Design the hollow motor shaft of a robot joint. It turns at 3,030 rpm with 2.9 N m peak torque and 160 N thrust either way. A cable tube, 20.8 mm across, runs through it without touching.

z = 0 is the face that carries the gear's cam; all else lies at positive z:

- cam: 34.98 mm pilot bore, 2 mm deep, six M3 × 10 screws on a 28.6 mm circle, 3.5 mm of each in the cam
- lip seal for 35 mm: 17.5 to 21.5
- bearing 35 × 44 × 5: 24 to 29, with a 1.5 mm snap ring before it
- magnet ring, bore 51 mm, bonded: 34 to 58, then a 2 mm pressed ring
- bearing 30 × 37 × 4: 62.5 to 66.5
- brake disc, 29 mm bore with two flats 27 mm apart: 69.5 to 75
- encoder ring, bore 26 mm, on set screws: from 83.5

Another part turns beyond z = 90. Make 1,800 a year, with low inertia.

Torque hardly stresses this shaft; its running surfaces decide the material. The seal lip rubs at π × 0.035 × 50.5 = 5.6 m/s, so 42CrMo4 is turned, milled, hardened and ground.

The diameters step down from the magnet hub toward the encoder end, so rear bearing, brake disc and encoder ring all go on from that side. The front bearing sits between a shoulder and a snap-ring groove 0.5 mm deep, which carry thrust both ways. The magnet ring stops against a 54 mm flange.

The bore is 22.5 mm, which leaves 0.85 mm round the tube. Over the first 14 mm it narrows to 21.4 mm, so that 2.1 mm of wall stays inside the cam's threads. Two milled flats drive the brake disc.

Twelve 5 mm holes through the hub take out 12 × 19.6 × 27 = 6,400 mm³, about 50 g, at a radius where it costs inertia. The shaft ends at z = 89.

CAD program (CadQuery, mm):

```python
"""Large rotor shaft. Here z = 0 is the housing's mouth; the face that carries the cam lies at z = 12, so each z is 12 more than in the brief."""

import cadquery as cq

LEAD = 0.5  # lead-in chamfer of bores and spigots
SLIP = 0.02  # off the radius of a pilot
BOND = 0.025  # glue line under stator and rotor
JOURNAL = 0.005  # on the radius of a bearing's seat: tight (k5, N6), or sliding (g5, H6) under the tail bearing and round the front one
PITCH = {2: 0.4, 2.5: 0.45, 3: 0.5, 4: 0.7, 6: 1}
SEAL_W, LIP, WASHER = 4, 1.5, 1  # width of the lip seals, of bearing shoulders, of the fitted wave washer
THIN_W = 4  # width of the rear and tail bearings
NOSE_L = 14  # over this length the shaft's bore is narrower, to leave a wall round the cam's screws
SNAP_PLAY = 0.1  # of the snap ring in its groove
CLAMP_T = 2  # rotor clamp ring

# Strain wave gear of hat type with its crossed roller bearing
bearing_z = 14
casing_z = 41
cam_screw, cam_screw_l, cam_screws, cam_bolt_r = 3, 10, 6, 14.3
nose_z = bearing_z - 2

# Cable tube
tube_r = 10.5

# Frameless motor, shaft and casing
stack, overhang = 20, 5.5
rotor_r = 25.5
stack_z = casing_z + 1.5 + overhang
stack_end = stack_z + stack
wall_z = stack_end + overhang + 1
brake_z = wall_z + THIN_W + WASHER + LIP
front_bearing = (17.5, 22, 5)  # 6707: inner radius, outer radius, width
rear_bearing = (15, 18.5, THIN_W)  # 6706
front_z = casing_z - front_bearing[2]
snap_r, snap_t = 17, 1.5  # snap ring SW 35: its groove and thickness
hub_z = front_z - 2.5 - SEAL_W
shaft_in, nose_in = 11.25, tube_r + 0.2
disc_r, flat, track_seat = 14.5, 13.5, 13  # seats of brake disc and encoder ring
relief = (5, 12, 21.8)  # lightening holes in the rotor's hub: size, count, radius

# Brake and encoders
brake_l = 17
carrier_z = brake_z + brake_l
track_z = carrier_z + 6  # the plane of both encoder tracks


def outline(corners):
    """The corners (r, z) of a half section; a third number chamfers that corner."""
    points = []
    for k, corner in enumerate(corners):
        here = cq.Vector(*corner[:2])
        if len(corner) == 2:
            points.append(corner)
            continue
        for other in (corners[k - 1], corners[(k + 1) % len(corners)]):
            cut = here + (cq.Vector(*other[:2]) - here).normalized() * corner[2]
            points.append((cut.x, cut.y))
    return points


def turned(corners):
    return cq.Workplane("XZ").polyline(outline(corners)).close().revolve(360, (0, 0, 0), (0, 1, 0))


def drill_depth(d, deep):
    """The full diameter of the tap drill runs three pitches past a blind thread."""
    return deep + 3 * PITCH[d]


def tapped(d, deep):
    """A blind thread that goes up from z = 0, with its tap drill's point."""
    core, end = (d - PITCH[d]) / 2, drill_depth(d, deep)
    return turned([(0, 0), (d / 2, 0), (d / 2, deep), (core, deep), (core, end), (0, end + 0.36 * core)])


def shaft_section():
    front, rear, hub = front_bearing[0] + JOURNAL, rear_bearing[0] + JOURNAL, rotor_r - BOND
    stop, hub_end, end = stack_z - 2, stack_end + 2 + CLAMP_T, track_z - 3
    step = nose_z + NOSE_L  # the drill's point begins here
    return [
        (nose_in, nose_z, 0.3),
        (front - SLIP, nose_z, LEAD),
        (front - SLIP, hub_z - 2),
        (front, hub_z - 1.5),
        (front, casing_z),
        (front + 1.2, casing_z),
        (front + 1.2, stop - 1),
        (rotor_r + 1.5, stop - 1),
        (rotor_r + 1.5, stop),
        (hub, stop),
        (hub, hub_end, 0.3),
        (rear + 1.1, hub_end),
        (rear + 1.1, wall_z),
        (rear, wall_z),
        (rear, wall_z + THIN_W + 0.5, 0.3),
        (disc_r - SLIP, wall_z + THIN_W + 0.5),
        (disc_r - SLIP, end - 6),
        (track_seat - SLIP, end - 6),
        (track_seat - SLIP, end, 0.3),
        (shaft_in, end, 0.3),
        (shaft_in, step),
        (nose_in, step - 0.36 * (shaft_in - nose_in)),
    ]


snap_groove = (
    cq.Workplane("XY", origin=(0, 0, front_z - snap_t - SNAP_PLAY))
    .circle(front_bearing[1])
    .circle(snap_r)
    .extrude(snap_t + SNAP_PLAY)
)

thread = tapped(cam_screw, cam_screw_l - 2).val()
cam_threads = (
    cq.Workplane("XY", origin=(0, 0, nose_z))
    .polarArray(cam_bolt_r, 0, 360, cam_screws)
    .eachpoint(lambda place: thread.moved(place))
)

# two flats drive the brake disc
flats = (
    cq.Workplane("XY", origin=(0, 0, brake_z))
    .pushPoints([(flat + 1.5, 0), (-flat - 1.5, 0)])
    .rect(3, 2 * disc_r)
    .extrude(brake_l)
)

relief_holes = (
    cq.Workplane("XY", origin=(0, 0, casing_z))
    .polarArray(relief[2], 0, 360, relief[1])
    .circle(relief[0] / 2)
    .extrude(wall_z - casing_z)
)

result = (
    turned(shaft_section())
    .cut(snap_groove)
    .cut(cam_threads)
    .cut(flats)
    .cut(relief_holes)
)
```
